We need 300 wheel bodies a year for a trolley that runs on a steel rail in a wet, dusty mine. Each joins a polyurethane tyre, 27 mm wide with a 50.1 mm bore, to two sealed ball bearings of 15 x 35 x 11 mm that sit side by side on a fixed axle. Measured from the wheel's rail-side face, the bearings fill the length from 2 to 24 mm. A 20 mm retaining ring on the axle stands in front of them, and the wheel must turn free of it. The wheel carries up to 1.6 kN radially, some side thrust both ways, and runs at about 160 rpm. Worn bearings must be replaceable.

The body is a plain ring, so I turn it from S235 tube: 50 mm outside, to be glued into the tyre with 0.05 mm all round for the adhesive.

Both bearings go in from one end, so their seat is a single bore of 34.99 mm, 22 mm long, and they line up by themselves. The fit is tight because the outer rings turn under the load. At the rail side a lip 2 mm thick stops them; its 30 mm hole clears the axle's 20 mm ring. At the other end a groove of 37 x 1.6 mm takes a standard 35 mm circlip, so side thrust is held both ways and the bearings can still be pressed out.

That leaves a wall of 7.5 mm round the bearings and 6.5 mm at the groove, stiff enough to keep the seat round under 1.6 kN.

CAD program (FreeCAD, mm):

```python
"""Wheel hub."""

import FreeCAD as App
import Part
from FreeCAD import Vector

EDGE = 0.5
WHEEL_W = 27
WHEEL_HUB = [(50, WHEEL_W)], [(30, 2), (34.99, 22), (37, 1.6), (34.99, 1.4)]  # M7 seat for two 6202, DIN 472 groove


def length(steps):
    return sum(run for _, run in steps)


def contour(steps, inside=False, chamfers=None):
    """Corners (r, z) along steps of (diameter, length). Edges that stand out are chamfered, but for those of grooves; larger chamfers go by their diameter."""
    corners, z, out, chamfers = [], 0, -1 if inside else 1, chamfers or {}
    for k, (d, run) in enumerate(steps):
        for j, end, way in ((k - 1, z, 1), (k + 1, z + run, -1)):
            drop = out * (d - steps[j][0]) / 2 if 0 <= j < len(steps) else 9
            beside_groove = 0 < j < len(steps) - 1 and steps[j][1] <= 4 and out * steps[j][0] < out * steps[2 * j - k][0]
            c = 0 if d == 0 or drop <= 0 or beside_groove else chamfers.get(d, min(EDGE, drop / 2, run / 4))
            corners += [(d / 2 - out * c, end), (d / 2, end + way * c)][::way] if c else [(d / 2, end)]
        z += run
    return corners


def half_section(outside, inside=None, chamfers=None):
    """The face that a turned piece is revolved from."""
    corners = contour(outside, chamfers=chamfers) + contour(inside or [(0, length(outside))], True)[::-1]
    points = [Vector(r, 0, z) for r, z in corners]
    return Part.Face(Part.makePolygon(points + points[:1]))


steps = WHEEL_HUB

result = half_section(*steps).revolve(Vector(0, 0, 0), Vector(0, 0, 1), 360)
Part.show(result)
```
